We need 140 small stops a year for 1.0 mm tinned steel wire, seven for each little walking robot.

Six of them sit on upright push rods. A leg's lever, 0.8 mm thick, has a slot 1.08 mm wide in which the rod slides. The rod's head is below the lever; your stop closes it in from above, with 0.2 mm of play in total. The body's weight comes down through the stop on to the lever, up to about 1 N in a run. The next fitting on the rod starts 3.2 mm above the lever. The seventh keeps a 2.0 mm bush from sliding along a cross rod.

The stop's place is set on assembly, then it must never move. The slot is greased.

The stop has to be wider than the slot, short, and fixed wherever the play comes right. A plain ring soldered to the wire does that, with no screw to fit into so small a piece.

It is turned from brass C360, 1.9 mm in diameter. That leaves about 0.3 mm, inside the chamfer, resting on the lever at each side of the 1.08 mm slot. The bore is 1.05 mm, so the ring slides to its place and leaves a thin gap for solder. At 1.2 mm long it stays well below the next fitting, and the joint has 3.8 mm² of area: 1 N loads it with under 0.3 MPa. Both outer edges are chamfered by 0.1 mm.

On a push rod, solder the ring from above over a 0.2 mm paper shim, with the rod's head held up against the lever. The shim sets the play and keeps the solder off the lever, which would otherwise stick fast. Pull it out, wash off the flux, and only then grease the slot.

The same ring serves the cross rod, so there is only one to make.

The part in CadQuery (millimetres):

```python
"""Collar."""

import cadquery as cq

WIRE_D = 1.0  # push rods and cross rod
SOLDER_PLAY = 0.05
PIN_SEAT = WIRE_D + SOLDER_PLAY
EDGE = 0.1
COLLAR_D, COLLAR_L = 1.9, 1.2

result = (
    cq.Workplane("XY")
    .circle(COLLAR_D / 2)
    .extrude(COLLAR_L)
    .faces("<Z or >Z")
    .edges()
    .chamfer(EDGE)
    .cut(cq.Workplane("XY").circle(PIN_SEAT / 2).extrude(COLLAR_L))
)
```
